A robotic mower shows its settings on a small display inside a sealed housing. This part is the clear window between that display and the rain.

- It lies in a pocket 30.4 × 72.4 mm with 4.2 mm corner radii, on the underside of the housing's lid.
- Taking the display's face as zero, the lid's underside is 2.3 mm above it. The display's face is 30 × 72 mm and may support the window.
- A foam frame 1.2 mm thick and 3 mm wide lies between window and lid. It seals when squeezed by about a third.
- The lid's opening is 24 × 66 mm.
- It must survive a thumb's push, wet grass and wiping.
- 20,000 a year.

The pocket and the foam settle most of this piece. Squeezing 1.2 mm of foam by a third leaves it 0.8 mm, so 2.3 − 0.8 = 1.5 mm remains for the window. The outline is 30 × 72 mm with 4 mm corners, which leaves 0.2 mm all round in the pocket.

I use clear polycarbonate sheet with a hard coat, because bare polycarbonate soon scratches when gritty wet grass is wiped off it. Both faces are coated, since the piece fits either way up. It takes a thumb's push without cracking, and the display supports it from behind. It can also be cut on a steel-rule die, where a brittle clear sheet such as acrylic would tend to chip.

The piece therefore stays flat, with no holes, steps or clips. The foam presses it against the display, and the pocket keeps it in place. Its margin of 3 mm round the opening gives the foam its full width to seal on.

The model, in CadQuery:

```python
"""Lens."""

import cadquery as cq

LENS = ((12, 42), (-36, 36))
LENS_THICKNESS = 1.5

(x0, x1), (y0, y1) = LENS

result = (
    cq.Workplane("XY")
    .center((x0 + x1) / 2, (y0 + y1) / 2)
    .rect(x1 - x0, y1 - y0)
    .extrude(LENS_THICKNESS)
    .edges("|Z")
    .fillet(4)
)
```
